Each end of the idler's fixed shaft needs a carrier that slides in the track frame and is pushed forward by the tensioner. That makes 1,200 a year.

Datum: idler axis and belt centre, x forward, u outward.
- Guide bars above and below are 88 apart; the frame wall is at u 125.
- The shaft end is 36 in diameter, from u 59.8 to 113, locked by a vertical 8 mm pin at x 11, u 99.
- The wheel's bush flange, 52 across, runs against the block at u 59.8. The wheel's hub ends at u 66.
- Half of a floating face seal sits in the block: seat 70 in diameter, 9 deep, mouth at u 67.
- The tensioner's arm is 20 thick and 56 high, between u 62 and 82, ending at x −65. It has M12 threads at x −85 and −115.

Thrust through the arm reaches 46 kN. Travel is 90 back and 20 forward, in grit.

The arm's 46 kN should not hang on two screws. So the block has a step at x −65, and the arm's end butts on it. They meet over 15 × 56 = 840 mm², which gives 55 MPa, easy for S355. The two M12 screws only hold the arm against the block, and their heads sink into 14 deep counterbores to stay off the wall.

I mill it from solid. Bore, seal seat and thrust nose are cut on the same side, so they share one axis.

The body is 180 long and 86 high, with 1 of play to each bar and 1.5 to the wall, enough for grit to work out. Three quarters of the length lies behind the axis, where the arm is fixed.

Round the shaft a 50 nose stands 7.2 proud of the face to meet the bush flange, with the seal's seat cut round it. The 8 hole for the pin runs from top to bottom.

The model, in CadQuery:

```python
"""Slide block: x runs forward, y upright, and z is u. The sizes named BLOCK_..Y lie along x."""

import math
import cadquery as cq

FRAME_W = 270
FRAME_T = 10
WALL_U = FRAME_W / 2 - FRAME_T  # inside of the walls
HUB_U = 66
BUSH_FLANGE_T = 2.5
SEAL_D = 70
SEAL_DEPTH = 9
SEAL_GAP = 1
SEAL_U = HUB_U - SEAL_DEPTH
SEAT_RAMP = 10
SEAL_LIP = 0.5
SEAL_LIP_L = 1.5
RAMP_START = 3
SHAFT_END_D = 36
END_FLOAT = 0.3
SHOULDER_U = SEAL_U + BUSH_FLANGE_T + END_FLOAT
PIN_D = 8
PIN_U = 99
PIN_OFFSET = 11
COLLAR_U = HUB_U + SEAL_GAP
COLLAR_END = 119
COLLAR_NOSE_D = 50
M12_CLEAR = 13.5
BLOCK_H, BLOCK_Y, BLOCK_OUT, BLOCK_STEP_Y, BLOCK_STEP_U = 86, (-135, 45), WALL_U - 1.5, -65, 82
BLOCK_BOLT_Y = (-85, -115)
BLOCK_COUNTERBORE = (20, 14)


def seal_seat(d):
    """Seat of a floating face seal's toric as (radius, depth), from the mouth: lead-in, retaining lip, relief, and the ramp to the floor."""
    r = d / 2
    return [(r + SEAL_LIP, 0), (r, SEAL_LIP), (r, SEAL_LIP_L), (r + SEAL_LIP, SEAL_LIP_L), (r + SEAL_LIP, RAMP_START), (seat_ramp(d, SEAL_DEPTH), SEAL_DEPTH)]


def seat_ramp(d, depth):
    return d / 2 + SEAL_LIP - (depth - RAMP_START) * math.tan(math.radians(SEAT_RAMP))


def seal_housing(stock_r):
    """What is cut from the block's face toward the wheel: all round its thrust nose, the seal's recess, and the bore."""
    nose, bore = COLLAR_NOSE_D / 2, SHAFT_END_D / 2
    points = [
        (0, SHOULDER_U - 10), (stock_r, SHOULDER_U - 10), (stock_r, COLLAR_U), *[(r, COLLAR_U + depth) for r, depth in seal_seat(SEAL_D)],
        (nose, COLLAR_U + SEAL_DEPTH), (nose, SHOULDER_U), (bore + 0.6, SHOULDER_U), (bore, SHOULDER_U + 0.6), (bore, COLLAR_END + 20), (0, COLLAR_END + 20),
    ]
    return cq.Workplane("XZ").polyline(points).close().revolve(360, (0, 0, 0), (0, 1, 0))


step = cq.Workplane(origin=(BLOCK_STEP_Y - BLOCK_H / 2, 0, BLOCK_STEP_U - BLOCK_H / 2)).box(BLOCK_H, 2 * BLOCK_H, BLOCK_H)
pin_hole = cq.Workplane("XZ").center(PIN_OFFSET, PIN_U).circle(PIN_D / 2).extrude(BLOCK_H, both=True)

block = (
    cq.Workplane(origin=(BLOCK_Y[0], 0, SHOULDER_U))
    .box(BLOCK_Y[1] - BLOCK_Y[0], BLOCK_H, BLOCK_OUT - SHOULDER_U, centered=(False, True, False))
    .cut(seal_housing(-2 * BLOCK_Y[0]))
    .cut(step)
    .faces(">Z").workplane(origin=(0, 0, BLOCK_OUT))
    .pushPoints([(x, 0) for x in BLOCK_BOLT_Y])
    .cboreHole(M12_CLEAR, *BLOCK_COUNTERBORE)
    .cut(pin_hole)
)

result = block
```
